This cap closes the right end of a trainer's rear floor tube and houses a levelling foot.

- Tube: triangular, with a right angle at the top, sides falling at 38 degrees forward and 52 degrees rearward, base 116, corner radii 8. The underside is 11 mm above the floor, the sharp apex 67.
- A 4.2 mm tapping screw enters the tube from below, 12 mm from its end, under the apex.
- Foot: an M8 stud, upright, 19 mm beyond the tube's end and 5 mm forward of the apex. Its square guide, 20 x 18, reaches 17 mm above the floor and must not turn during 8 mm of lift.
- A thumbwheel, 30.4 across and 10 thick, runs on the stud with its middle 35 mm above the floor. Fingers must reach it.
- Load: 800 N up through the wheel.
- Living-room floors, wet mopping; 10,000 a year.

Polypropylene suits a wet floor and a part that slides over steel, and the volume pays for a mould. The cap is 60 long. Its socket grips 28 mm of the tube, with 0.45 mm of play at the mouth that draft closes to about 0.16.

Beyond a 3 mm partition the outer end is open. The core that forms the shelves draws out there, and the thumbwheel stands 2 mm proud of it for the fingers. Two 3 mm shelves hold the wheel with 0.5 mm of play.

The foot's load pushes the wheel against the upper shelf. Two props, 29 long and on average 2.3 thick, carry it on to the roof: 800/133 = 6 MPa, which polypropylene can bear for long.

A window in the floor, 0.3 larger all round than the guide, keeps the foot from turning for over 9 mm of lift. Window, stud hole and screw hole all open downward, so slides from below form them.

CAD program (CadQuery, mm):

```python
"""Rear cap right.

The origin is the tube's sharp apex at the cap's mouth, 67 above the floor and 28 inside the tube's end.
X runs forward, Y up and Z out to the right.
"""

from math import cos, radians, sin
import cadquery as cq

FOOT_L = 564
FOOT_BASE = 116
FOOT_SLOPE = 38
FOOT_R = 8
FOOT_LIFT = 11
CAP_AT = 254
REAR_CAP_L = 60
CAP_SCREW = 16
WHEEL = (5, -32, 47)
FOOT_GUIDE = (20, 18, 17)
DRAFT = 0.6


def sind(a):
    return sin(radians(a))


def cosd(a):
    return cos(radians(a))


def step(p, length, angle):
    return p[0] + length * cosd(angle), p[1] + length * sind(angle)


APEX = FOOT_LIFT + FOOT_BASE * sind(FOOT_SLOPE) * cosd(FOOT_SLOPE)
STEEP, LONG = FOOT_BASE * sind(FOOT_SLOPE), FOOT_BASE * cosd(FOOT_SLOPE)
TRIANGLE = [(0, 0), step((0, 0), STEEP, 270 - FOOT_SLOPE), step((0, 0), LONG, -FOOT_SLOPE)]
SOCKET, CAP_FLOOR = FOOT_L / 2 - CAP_AT, FOOT_LIFT - APEX - 3.7


def drafted(z0, z1, inset):
    """A rounded triangular prism that narrows from z0 to z1."""
    return (
        cq.Workplane("XY", origin=(0, 0, z0))
        .polyline(TRIANGLE)
        .close()
        .offset2D(-FOOT_R)
        .offset2D(FOOT_R - inset)
        .extrude(z1 - z0, taper=DRAFT)
    )


def bore(x, z, d, depth):
    """A hole up through the floor."""
    return cq.Workplane("XZ", origin=(x, CAP_FLOOR - 1, z)).circle(d / 2).extrude(-depth)


def foot_window():
    """In the floor of the rear cap: it keeps the levelling foot from turning."""
    return (
        cq.Workplane("XZ", origin=(WHEEL[0], CAP_FLOOR + 5, WHEEL[2]))
        .rect(FOOT_GUIDE[0] + 2 * 0.3, FOOT_GUIDE[1] + 2 * 0.3)
        .extrude(60)
        .edges("|Y")
        .fillet(2 + 0.3)
    )


def make_rear_cap_right():
    cap = (
        drafted(0, REAR_CAP_L, -3.85)
        .cut(drafted(0, SOCKET, -0.45))
        .cut(drafted(REAR_CAP_L, SOCKET + 3, -0.6))
    )

    rib_plane = cq.Workplane("XY", origin=(0, 0, SOCKET + 3))
    rib_l = REAR_CAP_L - SOCKET - 3
    limit = drafted(0, REAR_CAP_L, -2)
    for y in (5, -8.5, -17.5):  # the thumbwheel lies between the upper two
        shelf = rib_plane.center(0, WHEEL[1] + y + 1.5).rect(160, 3).extrude(rib_l, taper=DRAFT)
        cap = cap.union(shelf.intersect(limit))
    low, high = WHEEL[1] + 6.5, 10
    for x in (-8, 8):
        prop = (
            rib_plane.center(WHEEL[0] + x, (low + high) / 2)
            .rect(2 * 1.3, high - low)
            .extrude(rib_l, taper=DRAFT)
        )
        cap = cap.union(prop.intersect(limit))

    return (
        cap.cut(foot_window())
        .cut(bore(0, CAP_SCREW, 4.6, 5))
        .cut(bore(WHEEL[0], WHEEL[2], 8.6, 43))
    )


result = make_rear_cap_right()
```
